- This part holds the upright swivel bearings of a rear caster on a child's powered stander.
- Heights are from its lower end. Two sealed bearings 12 × 28 × 8 sit at 0 to 8 mm and 35 to 43 mm, kept apart by a spacer 16 mm in diameter on the stem.
- The stem's washer and screw head stand 4.9 mm above the upper bearing. A push-in cap for a 28 mm bore, reaching 5 mm deep, must cover them.
- Two steel plates, 4 mm thick with inner faces 22.7 mm apart, are welded to its side between 6.5 and 31.5 mm.
- The wheel brings 150 N upward, 32 mm from the swivel axis. At a sill it adds 112 N horizontally, 114 mm below the lower end.
- Used indoors and on dry paving; 120 needed a year.

The sill governs. About the lower bearing the two loads make at most 112 × 0.118 + 150 × 0.032 = 18 N m. Over 35 mm between the bearings' middles that is about 515 N on the upper one, modest for this size.

The tube has to weld to steel plates, so it is S235, turned from thick tube. An outside diameter of 34 mm is wider than the 30.7 mm over the plates, so both land on it, and 3 mm of wall remains round the bearings. The 24 mm bore between the seats leaves a 2 mm shoulder for each outer ring and room round the spacer.

Welding on one side pulls the tube out of true. Both seats are therefore cut to 27.985 mm afterwards, in one set-up, for a light press fit. The upper seat runs on to the top at 50 mm: those 7 mm above the bearing take the cap and hide the screw head. Small lead-ins of 0.4 mm start the bearings straight.

The model, in build123d:

```python
"""Head tube."""

from build123d import *

HEAD_D = 34
HEAD_H = 50
HEAD_SPAN = 43
SEAT_GRIP = 0.015
BEARINGS = {"608": (8, 22, 7), "6000": (10, 26, 8), "6001": (12, 28, 8), "6003": (17, 35, 10), "6903": (17, 30, 7)}
CUT = Mode.SUBTRACT


def polygon(points, mode=Mode.ADD):
    """Adds a polygon to the sketch; a corner (x, y, r) is rounded."""
    corners = [Vector(p[0], p[1]) for p in points]
    if sum(a.cross(b).Z for a, b in zip(corners, corners[1:] + corners[:1])) < 0:
        return polygon(points[::-1], mode)
    face = Face(Wire.make_polygon(corners))
    for p in points:
        if len(p) > 2 and p[2]:
            face = face.fillet_2d(p[2], [face.vertices().sort_by_distance((p[0], p[1], 0))[0]])
    add(face, mode=mode)


def lathe(points, mode=Mode.ADD):
    """Revolves a half section (r, z) about Z."""
    with BuildSketch(Plane.XZ) as half:
        polygon(points)
    revolve(half.sketch, Axis.Z, mode=mode)


def stepped(start, steps, hole=0, edge=0.3):
    """Revolves steps (diameter, end) from z = start, with a lead-in at both ends."""
    points, z = [], start
    for d, end in steps:
        points += [(d / 2, z), (d / 2, end)]
        z = end
    first, last, r = points[0][0], points[-1][0], hole / 2
    inside = [(r + edge, z), (r, z - edge), (r, start + edge), (r + edge, start)] if hole else [(0, z), (0, start)]
    lathe([(first - edge, start), (first, start + edge), *points[1:-1], (last, z - edge), (last - edge, z), *inside])


def seat(bearing):
    return BEARINGS[bearing][1] - SEAT_GRIP


r = seat("6001") / 2
with BuildPart() as head:
    stepped(0, [(HEAD_D, HEAD_H)], 24)
    lathe([(0, 0), (r + 0.4, 0), (r, 0.4), (r, 8), (0, 8)], CUT)
    lathe([(0, HEAD_SPAN - 8), (r, HEAD_SPAN - 8), (r, HEAD_H - 0.4), (r + 0.4, HEAD_H), (0, HEAD_H)], CUT)

result = head.part
```
